Cloth pouches hang on both sides of an exoskeleton's back frame, and two bands hold each one shut. A band consists of two equal straps, one from each side, that meet in a ladder lock over the pouch's middle; this is one of them. The pouch's side lies 43.7 mm from its middle and its top 58 mm above its back panel, with soft, well-rounded edges between. The lock takes 25 mm webbing and has two 4 mm round bars, each 7 mm from the middle, with their centres 62 mm above the panel. The strap is sewn to the pouch. A pouch holds some 5 kg, so the pull stays below 50 N. Sixteen straps are needed a year.

Since the two straps of a band are equal, one shape serves all places. It is nylon webbing, 25 mm wide for the lock and 2 mm thick, cut to length and shaped hot over a form, so that it lies on the pouch and doesn't stand off at the edge.

From the back panel it rises 32 mm, bends over the pouch's edge by 90 degrees with an inside radius of 26 mm, and runs 10.7 mm to the lock's bar. The wide bend follows the soft edge, where a tight one would dent the cloth. Together these bring the strap's underside to 58 mm, on the pouch's top, and its end to 7 mm from the middle. It folds outward round the bar with a 2 mm radius and comes back by 50 mm. At 50 N the webbing carries 1 MPa.

The end past the bar is that long for the sake of the lock: 14 mm is only enough to sew down, and with both straps sewn to the lock the band could be neither opened nor drawn tight. One strap of each band is cut back to 14 mm and sewn; the other's end stays loose, as a tail to pull tight or to draw out of the lock. It reaches 13 mm past the pouch's side, where fingers can grasp it.

The part in build123d (millimetres):

```python
"""Pouch strap. x is the height above the back panel; z runs toward the pouch's middle from the strap's outer face, which lies 45.7 mm from that middle."""

from build123d import *

WEBBING = 2
BAR_D = 4
LADDER_PITCH = 14
FOLD = (-180, BAR_D / 2)
WEB_W = 25
POUCH_ROWS = [(0, -40, 40, -48, 48, 4, 0), (70, -44, 44, -58, 58, 4, 0), (170, -42, 42, -54, 54, 4, 0), (260, -44, 44, -58, 58, 4, 0), (330, -40, 40, -50, 50, 4, 0)]
POUCH_R = 26


def strip_ends(run, t):
    """Where each stretch of a strip begins, and where the last ends. It starts along +x, on z = 0, and bends up."""
    places = [Location()]
    for step in run:
        places.append(places[-1] * (Pos(0, 0, t + step[1]) * Rot(0, -step[0], 0) * Pos(0, 0, -t - step[1]) if isinstance(step, tuple) and step[0] > 0 else
                                    Pos(0, 0, -step[1]) * Rot(0, -step[0], 0) * Pos(0, 0, step[1]) if isinstance(step, tuple) else Pos(step, 0, 0)))
    return places


POUCH_HALF, POUCH_HIGH = POUCH_ROWS[1][2] - 0.3, POUCH_ROWS[1][4]
POUCH_STRAP = [POUCH_HIGH - POUCH_R, (90, POUCH_R), POUCH_HALF - POUCH_R - LADDER_PITCH / 2, FOLD, 50]  # the end is a loose tail; on one strap of each band it is cut back to 14 and sewn
run = POUCH_STRAP
width = WEB_W
t = WEBBING

ends = strip_ends(run, t)
with BuildPart() as part:
    with BuildSketch(Plane.XZ):
        with BuildLine():
            flat = lambda place, z: ((place * Pos(0, 0, z)).position.X, (place * Pos(0, 0, z)).position.Z)
            for step, a, b in zip(run, ends, ends[1:]):
                for z in (0, t):
                    if isinstance(step, tuple):
                        ThreePointArc(flat(a, z), flat(a * strip_ends([(step[0] / 2, step[1])], t)[1], z), flat(b, z))
                    else:
                        Line(flat(a, z), flat(b, z))
            for end in (ends[0], ends[-1]):
                Line(flat(end, 0), flat(end, t))
        make_face()
    extrude(amount=width / 2, both=True)

result = part.part
```
